A robot hangs in a welded frame and shakes it sideways several times a second. Design the piece that stiffens each corner between post and top beam. There are eight in a frame, so 480 a year.

Measure from the inner corner, where the beam's underside meets the post's inner face at a right angle. Post and beam are 100 mm square box section, flush on the outside. Along the beam you may use the first 390 mm, because the middle must stay open. Down the post, stay within 750 mm. The piece should be flush with the frame's outside too. I expect about 0.3 kN along it, in push and pull. Stiffness counts more than strength: the more of the post it steadies, the better. It stays indoors, in a dry hall.

What counts is how far down the post the brace takes hold. At 45 degrees, a 70 mm section within 390 mm of beam would meet the post only 340 mm down. At 31 degrees from the upright it meets it 581 mm down, measured on its centre line, and still keeps within the room allowed.

I use S235 box section, 70 x 70 x 4. At about 1,000 mm² the 0.3 kN gives only 0.3 MPa. Being narrower than the 100 mm post, it leaves a 30 mm strip on the inner side for the weld. Each piece is 678 mm long on its centre line and needs only two saw cuts, one at 31 and one at 59 degrees from square. Welding closes both ends, so a 6 mm hole near one end lets the hot air out.

The model, in OpenSCAD:

```openscad
// Brace. The origin is on its centre line at the beam's underside, 349 mm from
// the inner corner; x runs down the brace to the post, y points to the corner's side.

$fn = 96;

FRAME_W = 1430;
POST = 100;
BRACE = 70;
BRACE_WALL = 4;
BRACE_CORNER = 8;
BRACE_ANGLE = 31;  // from the upright
BRACE_GAP = 450;   // clear width between two braces at the beam
SPAN = FRAME_W - 2 * POST;
VENT_HOLE = 6;     // lets the air out of a closed tube while it is welded
VENT_AT = 150;
BRACE_RUN = (SPAN - BRACE_GAP) / 2 - BRACE / 2 / cos(BRACE_ANGLE);
BRACE_L = BRACE_RUN / sin(BRACE_ANGLE);
BRACE_MITRES = [BRACE_ANGLE, BRACE_ANGLE - 90];
eps = 0.01;

module rounded_square(size, corner) {
    offset(r = corner)
        square(size - 2 * corner, center = true);
}

// A sawn length of box section along x; a mitre moves its end along x by the tangent times y.
module box_tube(size, wall, corner, length, mitres = [0, 0]) {
    start = tan(mitres[0]);
    end = tan(mitres[1]);
    intersection() {
        translate([-2 * size, 0, 0])
            rotate([90, 0, 90])
                linear_extrude(height = length + 4 * size)
                    difference() {
                        rounded_square(size, corner);
                        rounded_square(size - 2 * wall, corner - wall);
                    }
        linear_extrude(height = 2 * size, center = true)
            polygon([
                [-size * start, -size],
                [length - size * end, -size],
                [length + size * end, size],
                [size * start, size]
            ]);
    }
}

difference() {
    box_tube(BRACE, BRACE_WALL, BRACE_CORNER, BRACE_L, BRACE_MITRES);
    translate([VENT_AT, BRACE / 2 - BRACE_WALL - 1, 0])
        rotate([-90, 0, 0])
            cylinder(d = VENT_HOLE, h = BRACE_WALL + 1 + eps);
}
```
